This is the housing of a round headlamp in the front of a greenhouse rover. The wall is 2 mm sheet with a 50.5 mm hole, and a rubber gasket on its outer face is 1.25 mm thick when squeezed. The acrylic lens is 37.6 mm across with a rim 42.6 mm wide and 2.5 mm thick, and its dome rises 5.5 mm above the rim's front. Behind it comes a reflector of 42.4 mm, which must press the lens home; it has an M44 × 1 outside thread from 12.3 to 23.5 mm behind the lens. The lens must be sealed against splashes and protected from scrapes along the beds. Sixty are needed a year.

Scrapes and splashes set the front. A 65 mm flange stands 6 mm out from the wall and the lens's dome ends 1.5 mm below its edge. The flange presses the gasket on a band about 7 mm wide.

Behind it an M50 × 1.5 neck passes the wall and reaches 24 mm back, so a stock cable-gland nut can hold the lamp from inside. The lens goes in from behind, through a 43 mm bore, and its rim stops on a ledge. A groove 1.2 mm deep in that ledge squeezes a 1.5 mm O-ring. An M44 × 1 inside thread at the back engages the reflector over 8 mm.

The front opening is 38 mm and flares outward like a dish.

Acetal cuts clean threads and does not corrode. Sixty a year do not pay for a mould with two threads, so it is turned from bar, with both threads and the lens seat cut from behind.

The model, in build123d:

```python
"""Eye bezel."""

from build123d import *

EYE_D = 65
EYE_PROUD = 6
EYE_DISH = 54
LENS_D = 38
EYE_GASKET = 1.25
EYE_THREAD = 50
EYE_BACK = -24
LENS_SEAT = -1
EYE_BORE = 43
REFLECTOR_THREAD = 44
REFLECTOR_FROM = -12


def outline(points, plane=Plane.XY):
    """A closed sketch; a corner's third number is its chamfer, a fourth is its radius."""
    with BuildSketch(plane) as sketch:
        Polygon(*[p[:2] for p in points], align=None)
        for p in (p for p in points if len(p) > 2):
            corner = sketch.vertices().sort_by_distance((*p[:2], 0))[0]
            chamfer(corner, p[2]) if len(p) == 3 else fillet(corner, p[3])
    return sketch.sketch


def half_section(points):
    """The (radius, z) outline of a turned piece."""
    return outline(points, Plane.XZ)


EYE_RING_D, EYE_RING_DEEP = LENS_D + 3.4, 1.2
BEZEL_OUTSIDE = [(EYE_DISH / 2, EYE_PROUD), (EYE_D / 2, EYE_PROUD, 0, 3.5), (EYE_D / 2, EYE_GASKET), (EYE_THREAD / 2, EYE_GASKET), (EYE_THREAD / 2, EYE_BACK, 1)]
BEZEL_INSIDE = [(REFLECTOR_THREAD / 2, EYE_BACK), (REFLECTOR_THREAD / 2, REFLECTOR_FROM), (EYE_BORE / 2, REFLECTOR_FROM), (EYE_BORE / 2, LENS_SEAT),
                (EYE_RING_D / 2, LENS_SEAT), (EYE_RING_D / 2, LENS_SEAT + EYE_RING_DEEP), (LENS_D / 2, LENS_SEAT + EYE_RING_DEEP), (LENS_D / 2, 2.5), (EYE_DISH / 2 - 1, EYE_PROUD - 1.5)]

with BuildPart() as bezel:
    revolve(half_section(BEZEL_OUTSIDE + BEZEL_INSIDE), Axis.Z)

result = bezel.part
```
